At the rear of a warehouse vehicle, a shelf in each corner of cross member and side wall carries a hood post, stops a swinging caster arm and backs two pivot lugs that end on the cross member's other side at z 150 mm above the floor. From the caster's swivel axis (x outward, y rearward) the cross member's face is at y −85, the wall's at x +94, the 40 mm square post at (−30, +55), and the arm's 25 mm rubber buffer at (−12, 0), whose top stands at z 139 and must be stopped after 5 mm. A foot on the hood loads the post with 970 N, acting 55 mm behind its centre; 600 shelves are needed a year.

The stop puts the underside at z 144 and the lugs put the top at z 150, so the plate is 6 mm thick. It is S235 steel, cut by laser and welded along the cross member and the wall.

The foot load is the hard case. Held by the cross member alone, 970 N × 195 mm = 189 Nm on a section 151 × 6 mm gives 209 MPa against a yield of 235 MPa. That is too close to rely on, so the plate also runs 123 mm along the wall, whose weld takes part of the load. A load test should confirm it.

Two 20 mm tabs locate the plate in slots. Behind the wall's weld the edge slants back to the post, because nothing else stands there. One 9 mm hole takes the post's screw, and the buffer meets plain plate. With no threads or countersinks, the shelf can be turned over for the other side.

The model, in CadQuery:

```python
"""Corner shelf. It backs the lugs, carries a hood post, and ends the caster arm's way up.
The solid is drawn about the caster's swivel axis, with z 0 at mid-thickness, 147 above the floor."""

import cadquery as cq

CLEAR = {3: 3.4, 4: 4.5, 5: 5.5, 6: 6.6, 8: 9}
HALF_W = 300
SKIN = 3
TUB_T = 3
WALL_END = 386
WALL_X = HALF_W - SKIN  # outer face
CROSS_T = 4
CROSS_Y = 255
SEAT_X = 135
SHELF_T = 6
TAB_W = 20
SEAT_TAB_X = (150, 260)
POST_X = 170
POST_Y = 395
CASTER_X = 200
CASTER_Y = 340

t = SHELF_T
wall = WALL_X - TUB_T
far_y = POST_Y + 22

plate = (
    cq.Workplane("XY")
    .polyline([
        (SEAT_X, CROSS_Y),
        (wall - 8, CROSS_Y),
        (wall, CROSS_Y + 8),
        (wall, WALL_END),
        (POST_X + 24, far_y),
        (SEAT_X, far_y),
    ])
    .close()
    .extrude(t / 2, both=True)
    .edges("|Z").edges(">Y").fillet(10)
)

tabs = (
    cq.Workplane("XY")
    .pushPoints([(x, CROSS_Y - CROSS_T / 2) for x in SEAT_TAB_X])
    .box(TAB_W, CROSS_T, t)
)

plate = (
    plate.union(tabs)
    .faces(">Z").workplane(origin=(POST_X, POST_Y, 0))
    .hole(CLEAR[8])
)

result = plate.translate((-CASTER_X, -CASTER_Y, 0))
```
